This part pushes up the lifting shaft of a crystal furnace. It stands in a socket of the jack's travelling nut, 35 mm across and 18 deep, whose floor is the datum. Its top carries a cup with a 35 mm socket, 30 deep, whose floor is at 419 mm. A 20 mm lead screw reaches up inside it. It slides 200 mm through a fixed 36.09 mm bush that spans 218 to 274 mm at the bottom of the stroke, with a rubber wiper. Two M6 set screws in the nut, tips 14 mm from the axis at 9 mm, and a 10 mm cross pin in the cup at 404 mm hold it against the screw's torque. Peak load is 15 kN with about 26 N·m. Twenty are made a year.

Load and torque are kept apart: the end faces carry the 15 kN, the pins only the torque.

The ram is turned from heavy C45 tube. Its 22 mm bore clears the 20 mm screw. The sliding length is 36 mm across, which leaves 0.09 mm in the bush, and the ends are 34.95 mm to enter their sockets. At full lift the sliding diameter still fills all but the lowest 2.5 mm of the bush.

At the cross hole about 450 mm² remain, so the peak load gives 33 MPa. The cross pin sees some 740 N at each side, or 9.5 MPa in shear.

The set screws enter 6.6 mm blind seats, which stop short of the bore. The 10 mm hole is reamed to 9.97, so the pin holds by its fit. Hard chrome protects the surface that runs through bush and wiper.

The model, in CadQuery:

```python
"""Jack ram. Its ends bear on the floors of the sockets in nut and cup; two screwed pins and a cross pin take the screw's torque on to the cup."""

import cadquery as cq

JACK_NUT_Z = 830
CUP_Z = 1251
CLEAR = {3: 3.4, 4: 4.5, 5: 5.5, 6: 6.6, 8: 9, 10: 11, 12: 13.5, 16: 17.5}

RAM_END, NUT_SOCKET, CUP_SOCKET, NUT_PIN_D, NUT_PIN_TIP, CUP_PIN_D = 35, 18, 30, 6, 14, 10
RAM_Z = JACK_NUT_Z + 50 - NUT_SOCKET
RAM_L = CUP_Z + CUP_SOCKET - RAM_Z

r, low, high = RAM_END / 2 - 0.025, NUT_SOCKET + 0.5, RAM_L - CUP_SOCKET - 0.5
p = (
    cq.Workplane("XZ")
    .polyline([(11, 0), (r - 1, 0), (r, 1), (r, low), (18, low + 2), (18, high - 2), (r, high), (r, RAM_L - 1), (r - 1, RAM_L), (11, RAM_L)])
    .close()
    .revolve(360, (0, 0, 0), (0, 1, 0))
)
for side in (-1, 1):
    p = p.cut(
        cq.Workplane("YZ", origin=(NUT_PIN_TIP * side, 0, NUT_SOCKET / 2))
        .circle(CLEAR[NUT_PIN_D] / 2)
        .extrude((18 - NUT_PIN_TIP) * side)
    )
p = p.cut(
    cq.Workplane("YZ", origin=(0, 0, RAM_L - CUP_SOCKET / 2))
    .circle((CUP_PIN_D - 0.03) / 2)
    .extrude(18, both=True)
)

result = p
```
